In each pole of a two-pole 600 V DC circuit breaker, this conductor carries 125 A from the upper cable terminal to the fixed contact tip, indoors; 400,000 are needed a year. Measured up from the rail's middle, forward from its face and sideways from the pole's middle, an M6 screw 29.2 mm up and 4.2 mm left presses on its front at 3 N·m, while a cage 11.1 mm wide inside, from 24.5 to 33.9 mm up, squeezes the cable against its back, 19.5 mm forward. The tip, 8 mm wide and 5 mm from back to front, is brazed to a downward face 20.4 mm up, centred 27 mm forward on the pole's middle, between two arc-runner prongs that reach 6.3 mm to either side and from 24.4 to 30 mm forward; a case wall stands 23 mm up, and case slots beyond 34.1 mm up can hold the free end.

The cable is clamped 4.2 mm left of the pole's middle and the tip sits on it, so the plate must carry the current sideways as well as round a right angle. It is copper ETP, notched and bent in a progressive die, then silver plated to keep the clamped joint's resistance low. The tongue is 10.8 × 2.5 mm = 27 mm², which gives 125 / 27 = 4.6 A/mm². That width leaves 0.15 mm a side in the cage, and the thickness fits the 2.6 mm between the tip's face and the case wall. The tongue runs 2.6 mm past the cage into the case slots. The forward leg's last 5.7 mm widen to 6.3 mm right of the middle. At the tongue's width the edge would stop at 1.2 mm, leaving 2.8 mm of the tip and one whole prong without backing. The wide part starts 0.3 mm past the bend, so only the narrow strip is bent.

CAD program (build123d, mm):

```python
"""Line plate, drawn on its side: x up from the rail's middle, y forward from its face, z to the right of the pole's middle."""

from math import atan2, degrees
from build123d import *

TERM_Z = -4.2
BAR_T, BAR_R, BAR_Y, TONGUE_W, TONGUE_END = 2.5, 2, 20.75, 10.8, 36.5  # copper plates
TONGUE_Z = (TERM_Z - TONGUE_W / 2, TERM_Z + TONGUE_W / 2)
CARRIER_AT = Vector(13.1, 52)
CARRIER_HUB = 2.5
ARM_T = 2
TIP_T = 1.4
FIXED_TIP_Y = 27
LOWER_W = 12.6


def bearing(v):
    return degrees(atan2(v.Y, v.X))


LINE_FACE, LINE_TOP = CARRIER_AT.X + CARRIER_HUB + ARM_T + 2 * TIP_T, FIXED_TIP_Y + 3
LINE_X = LINE_FACE + BAR_T / 2
LINE_PATH = [(TONGUE_END, BAR_Y), (LINE_X, BAR_Y), (LINE_X, LINE_TOP)]
LINE_FOOT = (5.7, LOWER_W / 2)


def poly(*points, r=0):
    with BuildSketch() as sketch:
        with BuildLine():
            Polyline(*points, close=True)
        make_face()
        if r:
            fillet(sketch.vertices(), r)
    return sketch.sketch


def rect(x0, x1, y0, y1, r=0):
    return poly((x0, y0), (x1, y0), (x1, y1), (x0, y1), r=r)


def band(path, t, r):
    """The edge view of a strip that is bent along a path, with inner radius r."""
    with BuildSketch() as sketch:
        with BuildLine():
            middle = FilletPolyline(*path, radius=r + t / 2)
        across = (middle % 0).rotate(Axis.Z, 90) * t / 2
        with BuildLine(mode=Mode.PRIVATE):
            edge = Line(middle @ 0 - across, middle @ 0 + across)
        sweep(edge, middle)
    return sketch.sketch


def prism(sketch, z0, z1, mode=Mode.ADD):
    extrude(sketch.moved(Pos(0, 0, z0)), z1 - z0, dir=(0, 0, 1), mode=mode)


def terminal_plate(path, foot, edge):
    knee, end = Vector(path[1]), Vector(path[2])
    with BuildPart() as p:
        prism(band(path, BAR_T, BAR_R), *TONGUE_Z)
        prism(Location(end, (0, 0, bearing(knee - end))) * rect(0, foot, -BAR_T / 2, BAR_T / 2), TONGUE_Z[1], edge)
    return p.part


result = terminal_plate(LINE_PATH, *LINE_FOOT)
```
